Design the cover over the brake end of a steered wheel frame, which also carries two limit sensors. Heights are from the floor, the rest from the steering axis. The space is bounded by a cross rib at 58 and two side ribs with inner faces 86 either side of the middle; all their tops are at 122. Gear teeth pass round the outside at radius 216. The brake below reaches 103.5. The sensors are 8 × 8 × 40 mm with M3 threads 10 and 30 behind their faces. They point outward, 7 and 12 degrees off the middle, at targets with faces at radius 215.5 and heights from 122 to 129.5. The gap must be set to 1 mm. A 5 mm brake lead comes up at 86, 36 off the middle on the sensors' side, and the sensor leads need a 6.4 mm tie hole at 115, 8 off the middle. Make 300 a year.

The sensors decide the height. With the top face at 121.5 their bodies stand from 121.5 to 129.5, opposite the targets. A 4 mm sheet puts the underside at 117.5, 14 mm above the brake.

One flat piece of S355 does the whole job, laser-cut with all its openings and welded to the three ribs. It fills the 172 mm between the side ribs. Its outer edge is an arc of 212 mm radius, which leaves 4 mm to the passing teeth.

Each sensor is held from below by two M3 screws in radial slots, 7.5 mm long and 4 wide. They let it slide about 2 mm either way, enough to set the 1 mm gap after welding and coating. The brake lead rises through a 20 mm hole, sized for a rubber grommet, since a bare sheet edge would chafe it. Tumbling breaks the other edges.

The model, in OpenSCAD:

```openscad
// Deck. z = 0 is its underside, 117.5 above the floor; x and y start at the
// steering axis, with the brake end toward -x and the sensors' side toward -y.

$fn = 96;

SENSOR_ANGLES = [187, 192];
SENSOR_FACE_R = 214.5;
SENSOR_HOLES = [10, 30];
SENSOR_SLOT = [7.5, 4];
PLATE = 4;
CROSS_X = 58; // the ribs' outer faces
LONG_Y = 90;
DECK_HOLE = [-86, -36];
CABLE_HOLE_D = 20;
DECK_TIE_AT = [-115, -8];
TIE_HOLE = 6.4;
DECK_R = 212;

module deck_outline() {
    intersection() {
        circle(DECK_R, $fn = 360);
        translate([-CROSS_X - DECK_R, -(LONG_Y - PLATE)])
            square([DECK_R, 2 * (LONG_Y - PLATE)]);
    }
}

module slot(size) {
    hull()
        for (side = [-1, 1])
            translate([side * (size[0] - size[1]) / 2, 0])
                circle(d = size[1]);
}

linear_extrude(PLATE)
    difference() {
        deck_outline();
        for (angle = SENSOR_ANGLES, back = SENSOR_HOLES)
            rotate(angle)
                translate([SENSOR_FACE_R - back, 0])
                    slot(SENSOR_SLOT);
        translate(DECK_HOLE)
            circle(d = CABLE_HOLE_D);
        translate(DECK_TIE_AT)
            circle(d = TIE_HOLE);
    }
```
